At the rear of a tailstock, a ball bearing with a 62 mm outer ring slides in a flanged carrier, and this part closes the carrier so that the ring can't leave it. From the carrier's rear face, which is 140 mm across and has four M8 screws on a 120 mm circle, the ring lies 4 mm inside; a 30 mm spindle with a 39 mm retaining ring stands out by 3 mm and moves back by another 4 mm. The tailstock is pushed up to its work by hand, so no more than about 200 N reaches this part, among dust and sparks; the yearly need is twelve.

The cap has to catch a 62 mm ring and let a 39 mm one move through it. A hole of 55 mm does both: it overlaps the bearing's outer ring by 3.5 mm all round, and clears the retaining ring by 8 mm.

A flat disc is enough, because the carrier's own face sets the ring's 4 mm of travel. I laser cut it from 3 mm S235, and the four holes come with the same cut. The outside is 140 mm, to match the flange.

The four 9 mm holes take the screws that already hold the carrier, so the cap needs no fixings of its own. With at most 200 N on it, 3 mm is ample. A turned cap with a spigot would centre more closely, but nothing here runs against the hole.

The part in CadQuery (millimetres):

```python
"""Bearing cap."""

import cadquery as cq

CARTRIDGE_BORE = 55
CARTRIDGE_FLANGE = (140, 12)
CARTRIDGE_PCD = 120
COVER_T = 3
METRIC = {3: (0.5, 3.4, 5.5, 2.5), 4: (0.7, 4.5, 7, 3), 5: (0.8, 5.5, 8.5, 4), 6: (1, 6.6, 10, 5), 8: (1.25, 9, 13, 6),
          10: (1.5, 11, 16, 8), 12: (1.75, 13.5, 18, 10), 16: (2, 17.5, 24, 14), 20: (2.5, 22, 30, 17)}

result = (
    cq.Workplane("XY")
    .circle(CARTRIDGE_FLANGE[0] / 2)
    .circle(CARTRIDGE_BORE / 2)
    .extrude(COVER_T)
    .faces(">Z")
    .workplane(origin=(0, 0, COVER_T))
    .polarArray(CARTRIDGE_PCD / 2, 45, 360, 4)
    .hole(METRIC[8][1])
)
```
